We need the fixed core of a drone's rotor motor: it holds the stator outside and the shaft's two bearings inside. Measure z up from the floor of the recess it stands in.

- Recess: 46.1 mm across, 1 mm deep. Four M4 x 8 screws come up through 2.2 mm of metal, on a 38 mm circle.
- Stator: 29 mm bore, 20 mm high, lower face at z = 10.
- Bearings, 24 mm outside and 6 wide: lower one at z = 0.3 to 6.3, upper one at 21 to 27. The lower outer ring must slide, as a spring above it presses it down; the upper stays put.
- The turning bell has a 16 mm hub down to z = 27 and a wider boss above z = 32.

The rotor pulls up with 143 N through the upper outer ring, and the stator reacts 5 N m. The motor is air-cooled and gets damp. 8,000 a year.

Both bearings and the stator must share one axis, so this is a turned part in 6061-T6, anodised with the fits masked.

One straight bore of 24.02 mm takes both bearings, fitted from below. It ends in a lip with a 21.5 mm opening at z = 27. The upper outer ring pushes up against that lip, which is 1.5 mm thick: 143 N over π x 24 x 1.5 mm is 1.3 MPa in shear. The hub still passes with almost 3 mm to spare all round.

Outside, a 28.96 mm seat leaves a bond gap in the stator's bore, and a 32 mm neck forms the shoulder at z = 10. The 5 N m on about 1,600 mm² of adhesive is only 0.2 MPa.

The flange is 46 mm across and 6 mm thick, tapped right through for M4. The screws reach 5.8 mm into it and stay below its upper face.

The part in CadQuery (millimetres):

```python
"""Stator base. The solid stands on z = 0, the recess's floor; BASE_Z, STATOR_Z, BEARING_LOW and BEARING_TOP count from 17 mm below it."""

import cadquery as cq

BASE_Z, BASE_D, BASE_T, BASE_PCD, BASE_NECK_D = 17, 46, 6, 38, 32
BEARING_W = 6
BEARING_SEAT = 24.02               # H7: the upper ring is bonded, the lower one slides under its spring
BEARING_FLOAT = 0.3
BEARING_SPAN = 14.7
BASE_LIP = 1.5
BASE_LIP_D = 21.5
STATOR_Z = 27
STATOR_BORE = 29
BEARING_LOW = BASE_Z + BEARING_FLOAT
BEARING_TOP = BEARING_LOW + 2 * BEARING_W + BEARING_SPAN

BASE_H = BEARING_TOP + BASE_LIP - BASE_Z
STATOR_SEAT = STATOR_BORE - 0.04
BASE_OUTSIDE = [(BASE_D / 2 - 0.4, 0), (BASE_D / 2, 0.4), (BASE_D / 2, BASE_T), (BASE_NECK_D / 2, BASE_T), (BASE_NECK_D / 2, STATOR_Z - BASE_Z),
                (STATOR_SEAT / 2, STATOR_Z - BASE_Z), (STATOR_SEAT / 2, BASE_H - 0.8), (STATOR_SEAT / 2 - 0.8, BASE_H)]
BASE_INSIDE = [(BEARING_SEAT / 2 + 0.5, 0), (BEARING_SEAT / 2, 0.5), (BEARING_SEAT / 2, BASE_H - BASE_LIP), (BASE_LIP_D / 2, BASE_H - BASE_LIP), (BASE_LIP_D / 2, BASE_H)]

base = (
    cq.Workplane("XZ")
    .polyline(BASE_OUTSIDE + BASE_INSIDE[::-1])
    .close()
    .revolve(360, (0, 0, 0), (0, 1, 0))
    .copyWorkplane(cq.Workplane("XY"))
    .polarArray(BASE_PCD / 2, 45, 360, 4)
    .circle(4 / 2)
    .cutBlind(BASE_T)
)

result = base
```
